Packing for the electronics in a model yacht's round radio pot.
- Pot: 60.6 mm bore, flat floor, 71.5 mm deep. Datum: its axis, x aft.
- Three blocks stand upright on the floor, centred across the boat:
  - battery 15 × 30 × 56 mm, 56 g, at x = 0
  - receiver 10 × 22 × 36 mm, 9 g, at x = -16 mm
  - switch 10 × 18 × 30 mm, 7 g, at x = +16 mm
- They must stay put when the boat is laid flat or hits another, yet pull out by hand.
- Plugs enter receiver and switch from above.
- Two pieces for each of 60 boats: 120 a year.

The blocks are light, so friction can hold them and no clips are needed. Soft foam fills the pot's bore, with a pocket for each block cut 1.5 mm too small in both directions. The foam grips, and lets go when a block is pulled straight up. Both layers are glued into the pot, since they are cut to the bore's own size and could otherwise come up with the block.

Each layer is 12 mm thick and two are stacked. Together they hold the lowest 24 mm, which leaves 6 mm of the switch and more of the others standing free for fingers and plugs.

The battery's pocket is 13.5 × 28.5 mm, the receiver's 8.5 × 20.5 mm and the switch's 8.5 × 16.5 mm. That leaves 5 mm of foam between neighbours. Both layers are identical and have straight sides, so they are cut from a flat slab.

CAD program (OpenSCAD, mm):

```openscad
// Pot foam.

$fn = 96;

POT_D = 63;
POT_WALL = 1.2;
BATTERY = [15, 30, 56];
RECEIVER = [10, 22, 36];
SWITCH = [10, 18, 30];
BATTERY_X = 0;  // from the pot's centre
RECEIVER_X = -16;
SWITCH_X = 16;
FOAM_T = 12;  // two layers; their pockets are cut so much too small
FOAM_GRIP = 1.5;

module rounded_rectangle(x, y, r) {
    offset(r = r)
        square([x - 2 * r, y - 2 * r], center = true);
}

// It packs battery, receiver and switch
module foam() {
    linear_extrude(height = FOAM_T)
        difference() {
            circle(r = POT_D / 2 - POT_WALL);
            for (pocket = [[BATTERY_X, BATTERY], [RECEIVER_X, RECEIVER], [SWITCH_X, SWITCH]]) {
                size = pocket[1];
                translate([pocket[0], 0])
                    rounded_rectangle(size[0] - FOAM_GRIP, size[1] - FOAM_GRIP, 1.5);
            }
        }
}

foam();
```
